This part joins the magnets of a small gimbal motor to its shaft and to the arm that it turns, with up to 0.18 N m, and takes up to 2.4 N m of tilt from that arm in a hard landing; three go into each aircraft, 600 a year. Measured from the motor's mounting face, the steel magnet ring, 46 mm outside and 43 mm inside, reaches from 6.5 to 17 mm, its magnets end at 15.2 mm, the coils, 25.5 mm inside and 37 mm outside, end at 17.3 mm, and the upper bearing's inner ring, 10 mm in bore and 11.4 mm outside, faces up at 15.5 mm. The arm bolts on at 22 mm with four M2.5 screws on a 17 mm circle, round the 12 mm head of a 10 mm pressed shaft, and air should reach the coils.

The magnets run 0.5 mm or so from the stator, so the ring's spigot and the shaft's bore must be concentric. Both are turned in one chucking from 6061, together with the hollow and the nose. The crown's outside, which faces the chuck, is turned in a second, on a mandrel in the bore.

The spigot is 42.95 mm across, for the 43 mm ring and a film of glue, with a shoulder at 17 mm that sets the ring's height. In the middle, a nose 11.2 mm wide stands 0.5 mm proud of the hub. It touches only the bearing's inner ring, not its shield.

Inside, the crown is hollowed to 18.5 mm, which clears the coils by 1.2 mm. The hub stays 22 mm wide, so the M2.5 threads have 6 mm of depth and metal on both sides. The arm's tilt pulls at most 2.4 N m / 17 mm = 140 N on one of them.

Four large curved vents open the face. The spokes between them are about 2 mm wide at the waist. At 0.18 N m each carries under 3 N, so that is enough.

CAD program (build123d, mm):

```python
"""Gimbal motor bell."""

from types import SimpleNamespace
from build123d import *

BASE = (Align.CENTER, Align.CENTER, Align.MIN)
LEAD_IN = 0.3
GIMBAL = SimpleNamespace(ring_d=46, ring_z=6.5, ring_h=10.5, stator_d=39, stack_z=8, stack=7.5, base_d=46, flange=5, neck_d=20.5, tube_d=18, recess=3.5, recess_d=18,
                         bearing=(10, 15, 4), race=11.4, nose_d=11.2, clip=(9.5, 12.1, 1), clip_way=0, tail=1.6, channel=(10, 2), bore=7, bolt_circle=25, way_r=18.5, way_w=4, rim=3, crown_d=24, top=22, hub_d=22,
                         hollows=[(41, 18.5)], vent=(16.3, 8, 54), screw=2.5, screws=[(8.5, 0), (0, 8.5), (-8.5, 0), (0, -8.5)], head=(12, 1.5))
RING_WALL = 1.5
GLUE_GAP = 0.05
HUB_NOSE_H = 0.5


def turned(profile, mode=Mode.ADD):
    """Revolves a closed (radius, z) outline about z, into the part being built."""
    revolve(Plane.XZ * Face(Wire.make_polygon(profile)), Axis.Z, mode=mode)


def drill(points, d, z0, z1):
    """Upright holes from z0 to z1, in the part being built."""
    with Locations(*[(x, y, z0) for x, y in points]):
        Cylinder(d / 2, z1 - z0, align=BASE, mode=Mode.SUBTRACT)


def stack_top(m):
    return m.stack_z + m.stack


def bell_profile(m):
    spigot, shoulder = m.ring_d / 2 - RING_WALL - GLUE_GAP / 2, m.ring_z + m.ring_h
    return [(spigot - LEAD_IN, stack_top(m)), (spigot, stack_top(m) + LEAD_IN), (spigot, shoulder), (m.ring_d / 2, shoulder), (m.ring_d / 2, shoulder + m.rim - 0.5),
            (m.ring_d / 2 - 1, shoulder + m.rim), (m.crown_d / 2, m.top)]


m = GIMBAL

r, width, span = m.vent
with BuildPart() as bell:
    turned([(m.bearing[0] / 2, stack_top(m)), *bell_profile(m), (m.bearing[0] / 2, m.top)])
    for d, z in m.hollows:
        turned([(m.hub_d / 2, 0), (d / 2, 0), (d / 2, z), (m.hub_d / 2, z)], Mode.SUBTRACT)
    turned([(m.nose_d / 2, 0), (m.hub_d / 2, 0), (m.hub_d / 2, stack_top(m) + HUB_NOSE_H), (m.nose_d / 2, stack_top(m) + HUB_NOSE_H)], Mode.SUBTRACT)  # only the nose bears, on the inner ring
    with BuildSketch():
        for angle in range(45, 360, 90):
            SlotArc(Edge.make_circle(r, start_angle=angle - span / 2, end_angle=angle + span / 2), width)
    extrude(amount=m.top, mode=Mode.SUBTRACT)
    drill(m.screws, m.screw, 0, m.top)

result = bell.part
```
